Control links on a small model aircraft are moved by this arm, which pushes onto a servo's 3.9 mm, 20-tooth splined output and is held by a 1.4 x 4 mm screw with a 4.1 mm flange. Heights are from the hub's underside: the spline ends at 2.6 mm, the screw must reach 2.9 mm into it, the servo's top is 0.2 mm below, and a 2 mm boss stands 4.0 mm from the axis, up to 0.2 mm. The links fit a flat section 3.6 mm wide and 1 mm thick, centred at 3.2 mm height, anywhere from 7.5 to 11.5 mm from the axis, and pull sideways with up to 3.3 N at the inner end and 2.2 N at the outer; the arm must come off for service, and 200,000 a year are needed.

The links fix the arm's section, so the first question is whether nylon will carry it. The outermost link bends it most at the hub's edge: 2.2 x (11.5 - 2.8) = 19 N mm. The section modulus is 1.0 x 3.6² / 6 = 2.16 mm³, which gives about 9 MPa. PA6 is ample, and injection moulding forms the fine spline directly.

The hub is 5.6 mm across, so it passes the boss by 0.2 mm. It is 3.7 mm high, with the arm flush at its top. The socket is 2.6 mm deep and 0.03 mm under the spline's size, for a push fit without slack. A cone at its mouth starts it. Above the socket 1.1 mm of plastic lies under the screw's flange, which leaves 2.9 mm of the screw for the output.

The arm runs to 13.6 mm and keeps almost its full width at the outermost link. Its tip is oval, and its edges are rounded by 0.25 mm. The mould parts where the lower rounding begins.

CAD program (build123d, mm):

```python
"""Horn."""

import math
from build123d import *

EDGE_R = 0.15
DRAFT = 0.6
DECK_TOP = 9.7
FACES = (0.6, 0.6, 1.25, 2.8)  # face widths of the servo's four gear wheels, from the lowest up
END_PLAY = 0.15
WHEEL_GAP = 0.25
WHEEL_Z = [DECK_TOP + END_PLAY + sum(FACES[:k]) + k * WHEEL_GAP for k in range(4)]
OUTPUT_Z = (WHEEL_Z[3], WHEEL_Z[3] + FACES[3], 19.7)
SPLINE_D = 3.9
SPLINE_ROOT_D = 3.5
SPLINE_TEETH = 20
SPLINE_PRESS = 0.03
SPLINE_LEAD = 0.35
SPLINE_TOOTH = (0.38, 0.13)  # half its width at root and tip, in pitches
JOURNAL_BORE = 4.0
JOURNAL_FIT = 0.07
HUB_D, HORN_Z, HORN_H = 5.6, 17.1, 3.7
REACH, ARM_W, ARM_T, ARM_EDGE_R, TIP_L = 13.6, 3.6, 1.0, 0.25, 2.5
HORN_CLEAR_D = 1.6
JOURNAL_D = JOURNAL_BORE - JOURNAL_FIT
SOCKET_DEPTH, HORN_WAIST = OUTPUT_Z[2] - HORN_Z, HORN_H - ARM_T + ARM_EDGE_R
ON_FLOOR = (Align.CENTER, Align.CENTER, Align.MIN)


def level(z):
    return Plane.XY.offset(z)


def polar(radius, degrees):
    return (radius * math.cos(math.radians(degrees)), radius * math.sin(math.radians(degrees)))


def edges_at(builder, z):
    return builder.edges().filter_by(lambda e: abs(e.bounding_box().min.Z - z) < 1e-4 and abs(e.bounding_box().max.Z - z) < 1e-4)


def spline_plan(z, play=0.0):
    tip, root, (wide, narrow) = (SPLINE_D + play) / 2, (SPLINE_ROOT_D + play) / 2, SPLINE_TOOTH
    tooth = [(root, -wide), (tip, -narrow), (tip, narrow), (root, wide)]
    with BuildSketch(level(z)) as plan:
        Polygon(*[polar(radius, 360 * (k + part) / SPLINE_TEETH) for k in range(SPLINE_TEETH) for radius, part in tooth], align=None)
    return plan.sketch


with BuildPart() as horn:
    # Plain arm with an oval tip and both edges rounded, on its hub
    with BuildSketch(level(HORN_H - ARM_T)) as plan:
        Circle(HUB_D / 2)
        Rectangle(REACH - TIP_L, ARM_W, align=(Align.MIN, Align.CENTER))
        with Locations((REACH - TIP_L, 0)):
            Ellipse(TIP_L, ARM_W / 2)
        fillet(plan.vertices().filter_by(lambda v: 0 < v.X < HUB_D / 2), 2 * ARM_EDGE_R)
    extrude(amount=ARM_T)
    fillet(horn.edges().filter_by(Axis.Z, reverse=True), ARM_EDGE_R)
    Cone(HUB_D / 2 - HORN_WAIST * math.tan(math.radians(DRAFT)), HUB_D / 2, HORN_WAIST, align=ON_FLOOR)
    fillet(edges_at(horn, 0), EDGE_R)

    # Splined socket, a push fit, with a lead-in; screw hole
    extrude(spline_plan(0, -SPLINE_PRESS), SOCKET_DEPTH, mode=Mode.SUBTRACT)
    Cone(JOURNAL_D / 2, JOURNAL_D / 2 - SPLINE_LEAD, SPLINE_LEAD, align=ON_FLOOR, mode=Mode.SUBTRACT)
    Cylinder(HORN_CLEAR_D / 2, HORN_H, align=ON_FLOOR, mode=Mode.SUBTRACT)

result = horn.part
```
